- Carries the return run of a 150 mm rubber track. Two of these sit on one axle, one on each side of a lever.
- Datum: the track's centre plane; distances run outward from it.
- Axle: 20 mm, ends at 36 mm, tapped M10. The bearing's inner ring ends at 16 mm.
- The lever's eye, 27 mm in radius, fills the space out to 16 mm.
- Guide horns on the track's inside are 16 mm high and lie from 8 to 21 mm. They must pass over the eye and beside the roller.
- The track's edge is at 75 mm.
- Load: when reversing, the track pulls 2.18 kN and bends by 27° here, so 0.51 kN on each roller.
- Mud, grit and water. 400 a year.

The horns set the diameter. They need 27 + 16 = 43 mm above the axle to clear the lever's eye, so the roller's radius is 45 mm. The tread starts at 24 mm, 3 mm clear of the horns, and runs out to 68 mm, so it supports most of the track's half width.

A 26 mm nose reaches in to the bearing's inner ring. The 20.04 mm bore is 1 mm deeper than the axle's end, so the M10 bolt clamps the hub on the bearing and not on the axle. The bolt's head seats in a 4 mm dish in the outer face and stands 2.4 mm out of it, still inside the track's edge.

At 400 a year a casting die isn't worth buying, so it is turned from 6061-T6 billet and black anodised. I leave the body solid. It weighs about 0.7 kg, which is the price of a simple turned part with no deep pocket for mud.

CAD program (CadQuery, mm):

```python
"""Upper roller."""

import cadquery as cq

HORN_U = (8, 21)
ROLLER_R = 45
WHEEL_U = 68
ARM_W = 32
BEARINGS = {"6004": (20, 42, 12), "6005": (25, 47, 12), "6206": (30, 62, 16), "6201": (12, 32, 10), "3005": (25, 47, 16)}

AXLE_U = 36
WHEEL_SEAT_U = WHEEL_U - 4


def wheel_section(r, face, seat):
    """Half of a paired wheel: the track's guide horns pass between the two halves."""
    bore, nose = BEARINGS["6004"][0], ARM_W / 2
    bore_r = bore / 2 + 0.02
    inner = HORN_U[1] + 3
    return [
        (bore_r, nose + 0.5),
        (bore_r + 0.5, nose),
        (13, nose),
        (13, inner),
        (r - 2, inner),
        (r, inner + 2),
        (r, face - 2),
        (r - 2, face),
        (r - 9, face),
        (r - 13, seat),
        (5.5, seat),
        (5.5, AXLE_U + 1),
        (bore_r, AXLE_U + 1),
    ]


def make_upper_roller():
    return (
        cq.Workplane("XZ")
        .polyline(wheel_section(ROLLER_R, WHEEL_U, WHEEL_SEAT_U))
        .close()
        .revolve(360, (0, 0, 0), (0, 1, 0))
    )


result = make_upper_roller()
```
